This is the right-hand cover of a floor-standing chiller, seen by the customer, so no screws may show on its face. Take y from the cabinet's front and z from the floor. The front panel's rear lip lies at y = 42, with two 5 mm holes 9 mm inside the outer face at z = 130 and 630 for 4 mm pins. The top cover's skirt ends at z = 704, the cabinet's underside is at z = 60, and its sides run back to y = 540. The back panel's flank lies 16.6 mm inside the outer face. A cleat, welded inside the cover near its rear edge, is screwed to the back panel from behind. A pipe stay 38 mm wide, centred on y = 345, runs from the base to the shelf, 5 mm behind the cover's sheet. About 0.1 m³/s of warm air leaves here behind y = 220 and below a shelf at z = 532, at under 3 m/s, and the electrics above the shelf need venting too. A 12 mm test finger mustn't get in. We build 300 a year.

A flat sheet this size would drum, so I fold a shallow pan from 1.2 mm DC01, 497 x 643 mm, with 16 mm flanges on all four edges. It leaves a 1 mm seam to the front panel and to the top cover. The flanges end 0.6 mm short of the back panel's flank, which allows for bends and powder coat.

Two 4.1 mm holes in the front flange take the locating pins, so the front edge needs no screws.

The vents are 11.5 mm square, which stops a 12 mm finger, at a pitch of 16.3 mm. There are 13 x 34 of them. The 25 rows below the shelf open 325 × 132 mm² = 0.043 m², so the air leaves at 2.3 m/s; the rows above vent the electrics. The pipe stay shades 27 of the 150 mm that each row opens. Even if no air passed there, 0.035 m² would be left and the air would leave at 2.8 m/s, still under 3. A turret punch makes each of the 442 holes with one hit, before folding.

CAD program (CadQuery, mm):

```python
"""Right side. x runs back from the cabinet's front and y up from the floor; z = 0 is the outer face, and the flanges point to -z, into the cabinet."""

import cadquery as cq

WIDTH, DEPTH, BOTTOM, TOP = 540, 540, 60, 724
HALF = WIDTH / 2
SHEET = 1.2
CORNER_GAP, SEAM = 0.2, 1
FRONT_DEPTH, SIDE_DEPTH, LID_DEPTH = 42, 16, 20
COVER_FRONT = FRONT_DEPTH + SEAM
SIDE_TOP = TOP - LID_DEPTH - SEAM
VENT, VENT_PITCH, VENT_COUNT, VENT_FIRST = 11.5, 16.3, (13, 34), (284, 134)
PIN_D = 4
PIN_X = 261
PIN_Z = (130, 630)


def block(x0, x1, y0, y1, z0, z1):
    """A rectangle extruded along z."""
    return cq.Workplane("XY", origin=(x0, y0, z0)).box(x1 - x0, y1 - y0, z1 - z0, centered=False)


def tray(x0, x1, y0, y1, t, height):
    """A flat with flanges that fall by height, to outside sizes; left and right cover the edges of near and far."""
    a, b, c, d = x0 + 2 * t, x1 - 2 * t, y0 + 2 * t, y1 - 2 * t

    # the flat with its left and right flanges
    sides = block(x0, x1, c, d, -height, 0).edges("|Y and >Z").fillet(2 * t)
    sides = sides.cut(block(x0 + t, x1 - t, c, d, -height, -t).edges("|Y and >Z").fillet(t))

    # the flat with its near and far flanges
    ends = block(a, b, y0, y1, -height, 0).edges("|X and >Z").fillet(2 * t)
    ends = ends.cut(block(a, b, y0 + t, y1 - t, -height, -t).edges("|X and >Z").fillet(t))

    body = sides.union(ends)

    # the legs run on to close the corners
    lap = t - CORNER_GAP
    for x in (x0, x1 - t):
        body = body.union(block(x, x + t, y0, y1, -height, -2 * t))
    for y in (y0, y1 - t):
        body = body.union(block(a - lap, b + lap, y, y + t, -height, -2 * t))
    return body


part = tray(COVER_FRONT, DEPTH, BOTTOM, SIDE_TOP, SHEET, SIDE_DEPTH)

pin_holes = (
    cq.Workplane("YZ", origin=(COVER_FRONT, 0, 0))
    .pushPoints([(z, PIN_X - HALF) for z in PIN_Z])
    .circle((PIN_D + 0.1) / 2)
    .extrude(SHEET)
)

vent_centre = [first + (count - 1) * VENT_PITCH / 2 for first, count in zip(VENT_FIRST, VENT_COUNT)]
side_vents = (
    cq.Workplane("XY", origin=(*vent_centre, 1))
    .rarray(VENT_PITCH, VENT_PITCH, *VENT_COUNT)
    .rect(VENT, VENT)
    .extrude(-(SHEET + 2))
)

result = part.cut(pin_holes).cut(side_vents)
```
